- Carriage plate between a router's cross rails and its vertical axis.
- Datum: middle of the plate, level with the cross screw.
- Behind: four rail carriages, 44 high, centred 39 either side and 60 above and below, each with M5 threads on 36 x 32, 6 deep. The lower pair must be located by an edge.
- The screw's nut, 28 in diameter, reaches 5 into the plate's back from the right, to 39 from the middle.
- In front: a plate held by M6 screws 27 either side, at 67 and 31 below from the front, and at 101 above from behind into its own threads, with 6 mm dowels on the centre line at 60 below and 101 above.
- Right edge, 74 out: nut bracket, M6 at 34 above and below.
- Back: a stop, M6 at 64 and 44 left, 99 above.
- Load: 250 N at the cutter, up to 275 below.
- 200 a year.

The cutter's 250 N at 275 below gives 69 N m, and puts about 700 N on the lower pair of carriages. A flat, stiff plate matters more than a light one: 16 mm of 6061-T6, 148 x 198.

The carriages' seats and the lands between them are milled in one set-up. The lands stand 3 mm proud. The lower carriages press against theirs, while the upper land stays 0.5 mm clear, so the upper carriages can settle on their own rail. Their screws are tightened last. The rails must still be set parallel, or they load the carriages.

A groove, 32 wide and 7 deep, runs across the back and clears the nut by 2 mm. Counterbores 5.5 deep let M5 x 16 screws use 5.5 of the carriages' 6 mm of thread, with their heads below the front face.

The dowels' holes lie 161 apart, which keeps the vertical axis square. One is round and one is a slot.

The model, in build123d:

```python
"""X plate."""

import math
from functools import cache
from build123d import *

RIGHT = (1, 0, 0)
FRONT = (0, -1, 0)
SIDES = (-1, 1)
HANGING = (Align.CENTER, Align.CENTER, Align.MAX)
PITCH = {3: 0.5, 4: 0.7, 5: 0.8, 6: 1, 8: 1.25, 10: 1.5, 12: 1.75}
CORE = {3: 2.5, 4: 3.3, 5: 4.2, 6: 5, 8: 6.8, 10: 8.5, 12: 10.2}
CLEARANCE = {3: 3.4, 4: 4.5, 5: 5.5, 6: 6.6, 8: 9, 10: 11, 12: 13.5}
COUNTERBORE = {4: 8, 5: 9.5, 6: 11, 8: 14, 10: 17}
DOWEL_D = 6
DOWEL_DEEP = 12
DOWEL_FIT, DOWEL_FLOAT, DOWEL_SEAT = 6.03, 2, 11  # this plate slips onto the front plate's dowels with a hole and a slot
LEAD_IN = 0.5
BLOCK_W = 44
BLOCK_HOLES = [(a * 18, b * 16) for a in SIDES for b in SIDES]  # along, across
SHOULDER_H, SHOULDER_PLAY = 3, 0.5  # height of the lands, and the upper land's gap to its carriages
X_RAIL_Z = 60
X_BLOCKS = (-39, 39)
HEAD_W, X_PLATE_T, X_PLATE_Z, X_GROOVE = 148, 16, (-82, 116), (32, 7)
X_LAND, X_LAND_FROM = 64, 20  # two lands on the back, between the carriages
GUARD_HOLES = (-65, -47, 64, 98)  # spare threads in the right edge
BRACKET_SCREWS = (-34, 34)
LUG_Z = (83, 115)
LUG_SCREWS = (-64, -44)
Z_PLATE_SCREWS = [(a * 27, z) for a in SIDES for z in (-67, -31)]
Z_PLATE_TIES, Z_PLATE_DOWELS = [(a * 27, 101) for a in SIDES], [(0, -60), (0, 101)]


def seats(out, points):
    """Places on a face whose outward normal is out: holes and screws run along -z from them."""
    return [Location(Plane(origin=p, z_dir=out)) for p in points]


def both(half):
    return (-half, half)


def block(x, y, z, mode=Mode.ADD):
    with Locations((sum(x) / 2, sum(y) / 2, sum(z) / 2)):
        Box(abs(x[1] - x[0]), abs(y[1] - y[0]), abs(z[1] - z[0]), mode=mode)


def drill(out, points, d, depth):
    with Locations(*seats(out, points)):
        Cylinder(d / 2, depth, align=HANGING, mode=Mode.SUBTRACT)


def tap(out, points, m, depth, blind=False):
    drill(out, points, m, depth)
    if blind:
        drill(out, points, CORE[m], depth + 3 * PITCH[m])


def counterbore(out, points, m, depth, sink):
    drill(out, points, CLEARANCE[m], depth)
    drill(out, points, COUNTERBORE[m], sink)


def bore(out, point, d, depth):
    """A seat with a lead-in chamfer."""
    drill(out, [point], d, depth)
    with Locations(*seats(out, [point])):
        Cone(d / 2, d / 2 + LEAD_IN, LEAD_IN, align=HANGING, mode=Mode.SUBTRACT)


def ream(out, points, point_angle=140, d=DOWEL_D, depth=DOWEL_DEEP):
    """Blind dowel holes, with the drill's point."""
    for point, seat in zip(points, seats(out, points)):
        bore(out, point, d, depth)
        with Locations(seat * Pos(0, 0, -depth)):
            Cone(0, d / 2, d / 2 / math.tan(math.radians(point_angle / 2)), align=HANGING, mode=Mode.SUBTRACT)


def slot(out, point, along, length, width, depth):
    """A slot with round ends and a lead-in chamfer."""
    face = Plane(origin=point, x_dir=along, z_dir=out)
    with BuildSketch() as outline:
        SlotOverall(length, width)
    with BuildSketch() as mouth:
        SlotOverall(length + 2 * LEAD_IN, width + 2 * LEAD_IN)
    extrude(face * outline.sketch, amount=-depth, mode=Mode.SUBTRACT)
    extrude(face * mouth.sketch, amount=-LEAD_IN, taper=45, mode=Mode.SUBTRACT)


def slip_on_dowels(out, points, through=0):
    """A reamed hole for the first dowel, blind or through that thickness, and for the second a slot that points at it."""
    first, second = points
    if through:
        bore(out, first, DOWEL_FIT, through)
    else:
        ream(out, [first], d=DOWEL_FIT, depth=DOWEL_SEAT)
    slot(out, second, Vector(second) - Vector(first), DOWEL_FIT + DOWEL_FLOAT, DOWEL_FIT, DOWEL_SEAT)


BLOCK_SINK = 5.5
X_BLOCK_HOLES = [(x + along, z + across) for x in X_BLOCKS for z in both(X_RAIL_Z) for along, across in BLOCK_HOLES]
X_BETWEEN = X_RAIL_Z - BLOCK_W / 2


@cache
def make_x_plate():
    """Its front face at y = 0. The lower carriages lie against their land."""
    half, thick = HEAD_W / 2, X_PLATE_T + SHOULDER_H
    with BuildPart() as plate:
        block(both(half), (0, X_PLATE_T), X_PLATE_Z)
        for land in ((-X_BETWEEN, -X_LAND_FROM), (X_LAND_FROM, X_BETWEEN - SHOULDER_PLAY)):
            block(both(X_LAND), (X_PLATE_T, thick), land)
        block(both(half), (X_PLATE_T - X_GROOVE[1], X_PLATE_T), both(X_GROOVE[0] / 2), Mode.SUBTRACT)  # room for screw and nut
        counterbore(FRONT, [(x, 0, z) for x, z in X_BLOCK_HOLES], 5, X_PLATE_T, BLOCK_SINK)
        tap(FRONT, [(x, 0, z) for x, z in Z_PLATE_SCREWS], 6, thick)
        drill(FRONT, [(x, 0, z) for x, z in Z_PLATE_TIES], CLEARANCE[6], X_PLATE_T)
        slip_on_dowels(FRONT, [(x, 0, z) for x, z in Z_PLATE_DOWELS], X_PLATE_T)
        tap(RIGHT, [(half, X_PLATE_T / 2, z) for z in BRACKET_SCREWS], 6, 15, blind=True)
        tap(RIGHT, [(half, X_PLATE_T / 2, z) for z in GUARD_HOLES], 5, 7, blind=True)
        tap(FRONT, [(x, 0, sum(LUG_Z) / 2) for x in LUG_SCREWS], 6, X_PLATE_T)
    return plate.part


result = make_x_plate()
```
